- Job: join the upper and lower skins along the trailing edge of a survey drone's starboard inner wing, where there is no spar or web.
- Datum: x outboard from the aircraft's middle, y aft from the nose.
- The skins run from x = 66.5 to 221.8. Their trailing edge curves from y = 628 to 592.
- The space between them is about 3.5 mm high 12 mm ahead of that edge, and about 1.4 mm high 4.5 mm ahead of it.
- A rib at x = 146 ends at y = 585, where the trailing edge is near y = 599.
- Load: light air pressure, about 280 Pa on a skin, and handling by the edge.
- The skins are 1 mm plastic and are glued shut over it.
- Output: 120 a year.

Two thin skins that meet at a sharp edge have almost no face for glue. This strip gives each of them a bonded band 7.5 mm wide along the whole 155 mm.

It starts 12 mm ahead of the trailing edge, just behind the rib, and stops 4.5 mm short of the edge. Further back it would taper to less than 1 mm and break in handling; there the skins are glued to each other.

The trailing edge curves in plan and the section changes along it, so a straight sawn strip would not fit. Powder-printed PA12 follows both without a tool, and many strips nest in one build. The top and bottom faces stand about 0.17 mm off the skins to leave room for glue. The strip is solid, because at 3 mm high a hollow would save almost nothing.

CAD program (CadQuery, mm):

```python
"""Starboard inner wedge. x: toward the port tip, so this strip lies at negative x; y: aft from the nose; z: up from the wing's chord plane."""

import math
import cadquery as cq

SKIN_BOND = 0.17
SEAM = 0.5
PARTING = 0.09  # each formed half stops this far from its parting plane
ROOT_X = 66
BOOM_X = 240
BAND = 18
WING = [(40, 348, 642, 27, 0), (66, 356, 628, 26.5, 0), (100, 365, 612, 25.5, 0), (140, 374, 600, 24.3, 0),
        (180, 379, 594, 23.4, 0), (210, 381, 592, 23, 0), (270, 381, 592, 23, 0), (380, 383, 592, 22.5, 0),
        (500, 388, 592, 21.5, 0), (620, 399, 591, 19.8, 0), (730, 414, 588, 17.6, 0), (830, 437, 584, 14.6, 0),
        (890, 458, 580, 12.2, 0), (930, 475, 577, 10.2, 0), (968, 497, 574, 7.4, 0), (982, 513, 572, 5.6, 2),
        (992, 531, 569, 3.2, 6), (997, 551, 563, 0.7, 10)]
BELLY_SLOPE, BELLY_FLAT = 0.034, 0.3  # the underside is flat aft of this share of the chord
WEDGE = (12, 4.5)  # strip in the trailing edge, measured from it


def table(rows, s):
    """The columns of rows at s, on curves that pass through the rows and never overshoot them."""
    k = min(max(sum(r[0] <= s for r in rows) - 1, 0), len(rows) - 2)
    step = rows[k + 1][0] - rows[k][0]
    t = (s - rows[k][0]) / step

    def slope(j, i):
        near = rows[max(j - 1, 0):j + 2]
        sides = [(b[i] - a[i]) / (b[0] - a[0]) for a, b in zip(near, near[1:])]
        p, q = sides[0], sides[-1]
        return 2 * p * q / (p + q) if p * q > 0 else 0

    return [(1 + 2 * t) * (1 - t) ** 2 * rows[k][i] + t * t * (3 - 2 * t) * rows[k + 1][i]
            + t * (1 - t) * step * ((1 - t) * slope(k, i) - t * slope(k + 1, i)) for i in range(1, len(rows[0]))]


def steps(a, b, count):
    return [a + (b - a) * k / count for k in range(count + 1)]


def along_chord(u):
    return 1 - math.cos(math.pi * u / 2)


def thickness(c):
    """Four-digit aerofoil thickness at the share c of the chord, 1 at its greatest."""
    return 2.969 * math.sqrt(c) - 1.26 * c - 3.516 * c ** 2 + 2.843 * c ** 3 - 1.036 * c ** 4


def underside(c):
    return -BELLY_SLOPE * (1 - c) * math.sqrt(1 - (1 - min(c / BELLY_FLAT, 1)) ** 3)


def wing(x, u):
    """y and z round the wing's hollow: u is -1 at the trailing edge above, 0 at the nose and 1 at the trailing edge below."""
    nose, tail, high, droop = table(WING, x)
    c = along_chord(u)
    return nose + c * (tail - nose), (high * thickness(c) if u < 0 else (tail - nose) * underside(c)) - droop


def reach_at(surface, s, y):
    nose, tail = surface(s, 0)[0], surface(s, 1)[0]
    return 2 / math.pi * math.acos(1 - (y - nose) / (tail - nose))


def depth(surface, s, y):
    """The lower and the upper side of an aerofoil's hollow at y."""
    u = reach_at(surface, s, y)
    return surface(s, u)[1], surface(s, -u)[1]


def window(surface, s, y0, y1, inset):
    """The part of an aerofoil's hollow between y0 and y1, less a rim."""
    ys = steps(y0, y1, 8)
    upper = [(y, depth(surface, s, y)[1] - inset) for y in ys]
    lower = [(y, depth(surface, s, y)[0] + inset) for y in ys[::-1]]
    return (
        cq.Workplane("YZ", origin=(s, 0, 0))
        .spline(upper, parameters=list(range(len(upper))))
        .lineTo(*lower[0])
        .spline(lower[1:], parameters=list(range(len(lower))), includeCurrent=True)
        .close()
        .val()
    )


INNER_SPAN = (ROOT_X + SEAM, BOOM_X - BAND - 0.2)


def edge_wedge(x0, x1):
    """Fills the trailing edge where there is no web, and gives both skins a face to be bonded to."""
    sections = [window(wing, x, *(wing(x, 1)[0] - by for by in WEDGE), SKIN_BOND - PARTING) for x in steps(x0, x1, 8)]
    return cq.Workplane(obj=cq.Solid.makeLoft(sections))


def make_port_inner_wedge():
    return edge_wedge(*INNER_SPAN)


piece = make_port_inner_wedge()

result = piece.mirror("YZ")
```
